Upper cover of a benchtop liquid handler. It must keep spilt buffer, lye, alcohol and acetonitrile off the motors and live parts below, and lead it off at the front. Sizes in mm: x from the rear, y from the middle, z from the bench.
- Six 3.5 screws from below, tips at z 83.5, seats at z 73.5: (150,−132) (330,−132) (445,−85) (455,20) (172,136) (36,135).
- Tower (280,149), 62 across, rises through; a skirt 80 across inside turns round it, lower edge z 115, but z 122 over the quarter that faces the turntable. Screw tips turn with it at z 125.5, 28 to 32 from the axis.
- Column socket (40,−128), 40 across, top z 108, with a lug 13 wide reaching 29.5 forward. A fixed ring 65 across lies on it.
- Motor (101.4,69.5), 57 square, turned 24°, top z 105.5; an arm passes over it at z 150. A second one, (377.8,97), turned −28°, has its top at z 84.2.
- A turntable's bearing housing sweeps at z 104, 115 to 185 from the tower's axis.
- Lower shell: x 6 to 498, y ±154, bulging 50 round the tower; rim arched, crown z 83.5 at x 120, radius 5,800.
- A 9 mm hose lies behind the motor at x 11.
- 1,000 a year, 4 to 40 °C.

Live parts below call for a flame-retardant plastic, and the bosses, collars and hump for moulding. PC-ABS V0 with a 4 mm wall does both. Acetonitrile can craze it and lye attacks it, so such spills must be wiped up.

The recess under the turntable falls 0.02 mm per mm forward and sideways. The deck arches down faster, so the recess runs out on the front slope and liquid leaves over the edge. Behind its crown at x 100, though, the arch alone would fall 1.5 mm to the rear, and what is spilt there would leave at the back and not at the front. So a floor lies on it there, which falls forward from z 105 at the rear to z 104.2 at x 100 and steps down 0.2 mm to the crown; the wall's underside rises with it. A rib with its top at z 107, 2 to 2.8 mm above this floor, runs along the rear edge and along both sides as far as x 100, passing inside the side grooves, and turns the liquid forward; without the forward fall it would only hold a puddle 1.5 mm deep. Behind the column's pad, which meets the side rib, a film 0.1 mm deep stays and must be wiped up.

Round the tower a lip rises to z 124, 9 mm higher than the skirt's lower edge and inside it, so splashes have to climb. The quarter that faces the turntable sets its height: there the edge is at z 122, and a lip to z 118, though 3 mm higher than the rest of the skirt's edge, would end 4 mm below it and let a splash pass straight over and down beside the tower. At z 124 the lip (COLLAR_LIP_Z) is 2 mm above that edge and 1.5 mm below the screw tips. 

The hump clears the motor and tops out at z 132, well under the passing arm. The second motor ends only 2 mm under the front slope. A rib at the rear keeps the hose behind the hump. The screw holes are blind and end at least 0.8 mm beyond the tips. The rim sits over the lower shell by 3 mm. Two ribs at the front have 5 mm mouths, drilled after moulding; they open into the space below, which the spill test must cover.

The model, in build123d:

```python
"""Deck. x = 0 lies 2.4 mm forward of its rear edge."""

import math
from functools import cache
from build123d import *

PIVOT = (280, 149)  # the tower's axis
COLUMN = (40, -128)
CAST_DRAFT = 2
SHELL_WALL = 4
DECK_REAR, DECK_HALF, DECK_FRONT, DECK_CORNERS, DECK_DRAFT, DECK_EDGE = -3, 165, (533, 532, 509), (13, 20), 1.5, 3
DECK_ARCH, RIM_ARCH = (100, 104, 3600), (120, 80.5, 5800)  # x and height of the crown, radius
DECK_BULGE_R, DECK_BULGE_BLEND, COLLAR_Z, COLLAR_R, COLLAR_BLEND, COLLAR_LIP_Z, COLLAR_BORE = 56, 20, 113, 52, 4, 124, 66
GROOVE_X, GROOVE_W, GROOVE_DEPTH = 94, 7, 4
HUMP, HUMP_Z, HUMP_DRAFT, HUMP_EDGE, HUMP_BLEND = [(21, 0, 14), (156, 0, 74), (156, 126, 14), (21, 126, 14)], 132, 8, 6, 5
RECESS = [(144, -79, 6), (470, -79, 6), (470, 84, 6), (163, 84, 6), (160, 45, 40), (146, 18, 40)]
RECESS_FLOOR, RECESS_FALL = (144, -79, 99), (0.02, 0.02)  # a corner of the floor, its fall along x and y
SPOUTS, SPOUT_X, SPOUT_D, SPOUT_Z, SPOUT_HOLE = [(48, 529), (84, 525)], 455, 11, 80, 5  # y and front end of the two drain ribs, which have no inlet from the deck's top
HOSE_RIB = (2, 12, 136, 119)  # x, from y, to y, top
REAR_RIB = (1.5, 158.5, 100, 2.2, 107)  # outer faces at the rear and at the sides, front end, width, top
REAR_FLOOR, REAR_FALL = (100, 0, 104.2), (0.008, 0)  # front end of the floor within the rib, its fall along x and y
COLUMN_PAD_R, COLUMN_PAD_Z, COLUMN_PAD_BORE = 34, 107.5, 42
DECK_BOSSES, DECK_BOSS_D, DECK_PILOT = [(150, -132), (330, -132), (445, -85), (455, 20), (172, 136), (36, 135)], 9, 2.8
DECK_SCREW, DECK_TIP_ROOM = (3.5, 19), 0.8
PAD_Z = 64.5
SPOT_Z = 73.5
STOP_LUG = (29.5, 6.5)


def outline(corners):
    """A face through corners (x, y) or (x, y, radius)."""
    with BuildSketch() as face:
        Polygon(*[c[:2] for c in corners], align=None)
        for x, y, radius in (c for c in corners if len(c) > 2 and c[2]):
            fillet(face.vertices().sort_by_distance((x, y, 0))[0], radius)
    flat = face.face()
    return flat if flat.normal_at().Z > 0 else -flat


def oblong(x0, x1, y0, y1, radius=0):
    return outline([(x0, y0, radius), (x1, y0, radius), (x1, y1, radius), (x0, y1, radius)])


def prism(face, z0, z1, draft=0, edge=0):
    """The face laid at z0 and drawn to z1, narrowing by draft, its far edge rounded."""
    face = Pos(0, 0, z0) * (face if z1 > z0 else -face)
    with BuildPart() as part:
        extrude(face, amount=abs(z1 - z0), taper=draft)
        if edge:
            fillet(part.faces().sort_by(Axis.Z)[-1 if z1 > z0 else 0].edges(), edge)
    return part.part


def boss(at, radius, z0, z1, draft=CAST_DRAFT):
    """A round boss with that radius at z0, narrowing toward z1."""
    plane = Plane((*at, z0), z_dir=(0, 0, z1 - z0))
    return Solid.make_cone(radius, radius - abs(z1 - z0) * math.tan(math.radians(draft)), abs(z1 - z0), plane)


def rod(start, along, d, length):
    return Solid.make_cylinder(d / 2, length, Plane(start, z_dir=along))


def revolved(profile, base=0):
    """The solid that a profile of (diameter, z) or (diameter, z, radius) sweeps about Z; base becomes z = 0."""
    section = Plane.XZ * outline([(d / 2, z - base, *radius) for d, z, *radius in profile])
    with BuildPart() as part:
        revolve(section, Axis.Z)
    return part.part


def side_view(corners, half):
    """An outline of (x, z) corners, drawn half to each side of the XZ plane."""
    return Solid.extrude(Plane.XZ.offset(-half) * outline(corners), (0, -2 * half, 0))


def arch_z(arch, x):
    crown_x, crown_z, radius = arch
    return crown_z - radius + math.sqrt(radius ** 2 - (x - crown_x) ** 2)


def under_arch(arch, lift=0):
    """All that lies below an arch that runs along the base."""
    ends = [(x, arch_z(arch, x) + lift) for x in (-120, 260, 640)]
    with BuildPart() as part:
        with BuildSketch(Plane.XZ):
            with BuildLine():
                ThreePointArc(*ends)
                Polyline(ends[2], (640, -80), (-120, -80), ends[0])
            make_face()
        extrude(amount=320, both=True)
    return part.part


def above_plane(point, fall):
    """All that lies above a plane through point that falls by (along x, along y)."""
    plane = Plane(point, x_dir=(1, 0, -fall[0]), z_dir=(*fall, 1))
    return Solid.extrude(plane * oblong(-700, 700, -700, 700), plane.z_dir * 200)


def bulged(face, radius, blend):
    """The face with a round bulge about the pivot, blended into its side."""
    with BuildSketch() as plan:
        add(face)
        with Locations(PIVOT):
            Circle(radius)
        fillet([v for v in plan.vertices() if abs(math.dist((v.X, v.Y), PIVOT) - radius) < 0.01 and abs(v.Y - face.bounding_box().max.Y) < 0.01], blend)
    return plan.face()


def deck_plan(wall):
    rear, half = DECK_REAR + wall, DECK_HALF - wall
    front = [(x - wall, y) for x, y in zip(DECK_FRONT, (-half, 0, half))]
    with BuildSketch() as plan:
        with BuildLine():
            ThreePointArc(*front)
            Polyline(front[2], (rear, half), (rear, -half), front[0])
        make_face()
        corners = plan.vertices().sort_by(Axis.X)
        fillet(corners[:2], DECK_CORNERS[0] - wall)
        fillet(plan.vertices().sort_by(Axis.X)[-2:], DECK_CORNERS[1] - wall)
    return bulged(plan.face(), DECK_BULGE_R - wall, DECK_BULGE_BLEND + wall)


def spill_recess(wall):
    x, y, z = RECESS_FLOOR
    with BuildPart() as dish:
        add(prism(grown(outline(RECESS), wall + 1), 108, 82 - wall, 8))
        add(above_plane((x, y, z - wall), RECESS_FALL), mode=Mode.INTERSECT)
        fillet(dish.faces().sort_by(Axis.Z)[0].edges(), 2.5 + wall)
    return dish.part


@cache
def deck_body(wall=0):
    """The deck as a solid; with wall, the room under it."""
    low, edge = 58 - wall, max(DECK_EDGE - wall, 1)
    with BuildPart() as body:
        add(prism(deck_plan(wall), low, 115, DECK_DRAFT))
        add(under_arch(DECK_ARCH, -wall), mode=Mode.INTERSECT)
        fillet(body.faces().sort_by(Axis.Z)[-1].edges(), edge)
        # hump over the swing motor
        add(prism(grown(outline(HUMP), 1.5 - wall), 92 - wall, HUMP_Z - wall, HUMP_DRAFT, HUMP_EDGE - wall))
        fillet(body.edges(Select.NEW), HUMP_BLEND + wall)
        # spill recess, which runs out on the deck's slope, behind the two drain ribs
        add(spill_recess(wall), mode=Mode.SUBTRACT)
        # collar under the swing arm, pad under the column
        add(Pos(*PIVOT) * revolved(collar_profile(wall)))
        fillet(body.edges(Select.NEW).sort_by(SortBy.LENGTH)[-1], COLLAR_BLEND + wall)
        add(Pos(*COLUMN) * revolved([(0, 95 - wall), (2 * (COLUMN_PAD_R + 0.5 - wall), 95 - wall), (2 * (COLUMN_PAD_R - 0.5 - wall), COLUMN_PAD_Z - wall, 1), (0, COLUMN_PAD_Z - wall)]))
        # a groove down each side
        for side in (-1, 1):
            inner = side * (DECK_HALF - GROOVE_DEPTH - 1.5 - wall)
            add(prism(oblong(GROOVE_X - GROOVE_W / 2 - 0.8 - wall, GROOVE_X + GROOVE_W / 2 + 0.8 + wall, *sorted((inner, side * 180)), 3 + wall), 110, low - 1, DECK_DRAFT), mode=Mode.SUBTRACT)
    return body.part


def grown(face, by):
    return Face(face.outer_wire().offset_2d(by)) if by else face


def collar_profile(wall):
    outside, lip = 2 * (COLLAR_R - wall), COLLAR_BORE + 8
    if wall:
        return [(0, 80), (outside + 1.6, 80), (outside - 1, COLLAR_Z - wall, 2), (0, COLLAR_Z - wall)]
    return [(0, 84), (outside + 1.6, 84), (outside - 1, COLLAR_Z, 6), (lip, COLLAR_Z), (lip - 0.6, COLLAR_LIP_Z), (0, COLLAR_LIP_Z)]


def drain_rib(y, end, half, top):
    """A round-backed rib that rises out of the deck's slope."""
    section = outline([(y - half - 0.6, 56), (y + half + 0.6, 56), (y + half, top, half * 0.9), (y - half, top, half * 0.9)])
    return Solid.extrude(Plane.YZ.offset(SPOUT_X) * section, (end + 1 - SPOUT_X, 0, 0)) & side_view([(SPOUT_X - 1, 50), (end + 0.5, 50), (end - 1, 100), (SPOUT_X - 1, 100)], 200)


def rear_floor(wall=0):
    """A floor that falls forward to the deck's crown, in a low rib that is open to the front; with wall, the room under it."""
    (x, half, front, width, top), (floor_x, floor_y, floor_z) = REAR_RIB, REAR_FLOOR
    plan = lambda by, end: outline([(x + by, by - half, 10 - by), (end, by - half, 1), (end, half - by, 1), (x + by, half - by, 10 - by)])
    above = above_plane((floor_x, floor_y, floor_z - wall), REAR_FALL)
    if wall:
        return prism(plan(wall, front), 94, top - wall, 1.5) - above
    return prism(plan(0, front), 100, top, 1.5) - (prism(plan(width, front + 10), top + 1, 99, 1.5) & above)


@cache
def deck_outside():
    x, y0, y1, top = HOSE_RIB
    with BuildPart() as deck:
        add(deck_body())
        add([drain_rib(y, end, SPOUT_D / 2, SPOUT_Z + SPOUT_D / 2) for y, end in SPOUTS])
        add(prism(oblong(x - 2.2, x + 2.2, y0, y1, 2), 100, top, 1.5, 1))  # keeps the waste hose behind the hump
        add(rear_floor())
    return deck.part


def stop_lug(grow, z0, z1):
    """The chassis's lug for the waste arm's stop pin; grown, its way through the deck."""
    reach, half = [size + grow for size in STOP_LUG]
    return Pos(*COLUMN) * prism(oblong(0, reach, -half, half, half - 1), z0, z1, 1.2)


@cache
def deck_inside():
    with BuildPart() as room:
        add(deck_body(SHELL_WALL))
        add([drain_rib(y, end - SHELL_WALL, 2, SPOUT_Z + SPOUT_D / 2 - SHELL_WALL) for y, end in SPOUTS])
        add([boss(PIVOT, COLLAR_BORE / 2 + 0.3, 105, COLLAR_LIP_Z + 1), boss(COLUMN, COLUMN_PAD_BORE / 2 + 0.3, 100, COLUMN_PAD_Z + 1)])
        add(stop_lug(0.9, 94, COLUMN_PAD_Z + 1))
        add(rear_floor(SHELL_WALL))
    return room.part


def deck_moulding():
    floor = lambda x: max(arch_z(DECK_ARCH, x) - SHELL_WALL + 0.5, PAD_Z + DECK_SCREW[1] + DECK_TIP_ROOM)  # of a screw's hole
    with BuildPart() as deck:
        add(deck_outside())
        add(deck_inside(), mode=Mode.SUBTRACT)
        add(under_arch(RIM_ARCH), mode=Mode.SUBTRACT)
        add([boss(at, DECK_BOSS_D / 2, 105, SPOT_Z, 0.7) & deck_outside() for at in DECK_BOSSES])
        add([boss(at, DECK_PILOT / 2, SPOT_Z, floor(at[0]), 0.55) for at in DECK_BOSSES], mode=Mode.SUBTRACT)
    return deck.part


def spout_holes():
    """The mouths of the drain ribs: start, way, diameter, length."""
    return [((end + 1, y, SPOUT_Z), (-1, 0, 0), SPOUT_HOLE, SHELL_WALL + 2.5) for y, end in SPOUTS]


with BuildPart() as deck:
    add(deck_moulding())
    add([rod(*hole) for hole in spout_holes()], mode=Mode.SUBTRACT)

result = deck.part
```
